In a pallet magazine, a lift under a roller conveyor raises the stack between the rollers, and two upright pieces on its table do the carrying. The table is 500 mm wide, with its top 342 above the floor when down, and it rises 210. Roller tops are at 640, with gaps of 99 between rollers. The stack waits with its underside at 800 and must be lifted clear of that. Each pallet stands on three runners 145 wide, at the middle and 430 either side; the conveyor's chain guard begins 638 from the middle. Ten pallets weigh 240 kg, and a push of 200 N along the conveyor is possible. Sixty pieces are needed a year.

The piece has to pass between rollers, so it is a plate on edge: 12 mm S235, laser cut in one outline and welded to the table. It leaves more than 40 mm to the roller on each side.

Its height of 288 puts the top edge at 630 when down, 10 under the rollers, and at 840 when up, 40 above the waiting stack's underside. The top is 1,120 long. That carries all three runners, which end 502 from the middle, and stays 78 clear of the chain guard.

The foot is only 480 long, to stand on the table, and the ends slope out from it. Vertical load hardly stresses so deep a plate. The sideways push decides more: 200 N at the top gives 58 N m on the 480 × 12 foot, about 5 MPa.

CAD program (FreeCAD, mm):

```python
"""Lift blade, drawn lying flat: X runs across the conveyor from its middle, Y up from the table's top, and Z through the plate."""

import FreeCAD as App
import Part
from FreeCAD import Vector


def outline(points):
    """A face through the points."""
    return Part.Face(Part.makePolygon([Vector(*p) for p in points + points[:1]]))


BLADE_H = 288

blade = outline([(-240, 0), (240, 0), (560, BLADE_H - 70), (560, BLADE_H), (-560, BLADE_H), (-560, BLADE_H - 70)]).extrude(Vector(0, 0, 12))
# the corners, rounded through the plate
blade = blade.makeFillet(8, [e for e in blade.Edges if e.BoundBox.ZLength > 6])

result = blade
Part.show(result)
```
